Design the latch trigger that hangs under a valve's handle. Datum is its pivot, a 5 mm rivet, 76 mm from the valve's shaft and 16 mm above the top of a notched plate.

The plate is 3 mm thick, with its rim 47 mm from the shaft. Its notches are 5.5 mm deep, 4.4 mm wide at the rim and 3.4 mm at the bottom. The trigger must enter them from below and drop clear when the fingers squeeze.

It works in a pocket 20.8 mm wide, whose flat roof is 8.5 mm above the pivot and reaches 35 mm or more to either side. That roof has to stop it in both directions, 9 degrees apart. A spring, 11 mm outside, pushes its tail down 56 mm behind the pivot with 30 to 64 N. The handle ends 230 mm behind the pivot.

A hard pull on the handle puts 2.0 kN sideways on the latching end. Fingers should need no more than 40 N. 6,000 a year.

Sideways load on a small nose decides the material. With 2.0 kN acting 2.75 mm from its root, a nose 4.1 mm wide in 2.5 mm sheet sees nearly 800 MPa, so the sheet is C45, hardened to 48 HRC after forming.

A progressive die blanks and folds it into a channel 20 mm wide, 0.4 mm clear of the pocket on each side. The inside bend radius is 3.75 mm, 1.5 thicknesses, so the sheet does not crack.

The floor lies 23 mm below the pivot and runs forward as the nose, tapered like the notches. The walls are carried forward beside it and flare into its root, which braces it. Squeezed, the nose sits 1.5 mm below the plate.

Two sloping lands on the walls' upper edges, one before the pivot and one behind, meet the pocket's roof 9 degrees apart. The spring's foot rests in the cradle between the two bends. The tail reaches 198 mm back, where the spring's 64 N takes about 18 N to hold.

The part in CadQuery (millimetres):

```python
"""Trigger, level as when squeezed; x runs back along the floor's underside from below the pivot, which is at z = 23."""

import cadquery as cq
from math import cos, radians, sin

EDGE_R = 1.5
TOOTH_TIP_R, TOOTH_ROOT_R = 0.6, 1.5  # of the plate's teeth and the trigger's nose
LEVER_L = 307
PIVOT_Z = 16
STOP_Z = 24.5
SHEET, BEND_R, TRIGGER_W = 2.5, 3.75, 20
SLOPE, FLOOR_DROP, TAIL, TAIL_R = 9, 23, 198, 4
FRONT, FRONT_R = -16, 3
GRIP_EDGE = [(46, 15.5), (181, 8.5), (183, 7.5), (TAIL, 7)]  # x and height of the walls, down to a plain round tip
SQUEEZE, HEEL, TOE = 9, (-27, -20), (18, 24)  # degrees, and the lands that meet the pocket's roof
NOSE_X, NOSE_L, NOSE_TIP_W, NOSE_W, PIVOT_HOLE = -30.5, 5, 3.25, 4.1, 5.3  # the nose tapers as the notches do
OUTER_R = BEND_R + SHEET
FLOOR_W = TRIGGER_W - 2 * OUTER_R
FLARE_X = NOSE_X + NOSE_L + (FLOOR_W - NOSE_W) / 2
NOSE = [(NOSE_X, NOSE_TIP_W / 2), (NOSE_X + NOSE_L, NOSE_W / 2)]
LANDS = [(x, FLOOR_DROP + (STOP_Z - PIVOT_Z + x * sin(radians(tilt))) / cos(radians(tilt)))
         for land, tilt in ((HEEL, SLOPE), (TOE, SLOPE - SQUEEZE)) for x in land]
WALL_EDGE = [(FRONT, OUTER_R), *LANDS, *GRIP_EDGE]


def both_sides(half):
    return [(x, -y) for x, y in half] + half[::-1]


inside = (
    cq.Workplane(origin=(0, 0, SHEET))
    .box(2 * LEVER_L, TRIGGER_W - 2 * SHEET, 4 * TRIGGER_W - 2 * SHEET, centered=(True, True, False))
    .edges("|X").fillet(BEND_R)
)
channel = (
    cq.Workplane()
    .box(2 * LEVER_L, TRIGGER_W, 4 * TRIGGER_W, centered=(True, True, False))
    .edges("|X").fillet(OUTER_R)
    .cut(inside)
)

# the blank's slanted edges wind round the bends, from the walls to the nose
bend = cq.Workplane("YZ", origin=(FRONT, FLOOR_W / 2, OUTER_R))
winding = (
    bend.moveTo(TRIGGER_W / 2, -TRIGGER_W / 2)
    .rect(TRIGGER_W, TRIGGER_W)
    .twistExtrude(FLARE_X - FRONT, 90)
)
flare = (
    bend.moveTo(TRIGGER_W / 2, -TRIGGER_W / 2)
    .rect(TRIGGER_W, TRIGGER_W)
    .extrude(FLARE_X - FRONT)
    .intersect(channel)
    .intersect(winding)
    .mirror("XZ", (0, 0, 0), union=True)
)

side = (
    cq.Workplane("XZ", origin=(0, TRIGGER_W, 0))
    .polyline([(FRONT, 0), (TAIL, 0), *WALL_EDGE[::-1]]).close()
    .extrude(2 * TRIGGER_W)
    .edges("|Y")
    .filter(lambda e: e.Center().z > OUTER_R + 0.1 and e.Center().x < TAIL - 0.1)
    .fillet(EDGE_R)
    .edges(cq.selectors.NearestToPointSelector((TAIL, 0, WALL_EDGE[-1][1])))
    .fillet(TAIL_R)
)
pivot = (
    cq.Workplane("XZ", origin=(0, TRIGGER_W, FLOOR_DROP))
    .circle(PIVOT_HOLE / 2)
    .extrude(2 * TRIGGER_W)
)

# The floor runs on as the nose
nose = (
    cq.Workplane()
    .polyline(both_sides([*NOSE, (FLARE_X, FLOOR_W / 2), (FRONT, FLOOR_W / 2)])).close()
    .extrude(SHEET)
    .edges("|Z").edges(">>X[1]").fillet(TOOTH_ROOT_R)
    .edges("|Z").edges("<X").fillet(TOOTH_TIP_R)
)

trigger = (
    channel.intersect(side)
    .cut(pivot)
    .union(nose)
    .union(flare)
    .edges(cq.selectors.BoxSelector(
        (FRONT - 0.1, -TRIGGER_W, OUTER_R - 0.1),
        (FRONT + 0.1, TRIGGER_W, OUTER_R + 0.1),
    ))
    .fillet(FRONT_R)
)

result = trigger
```
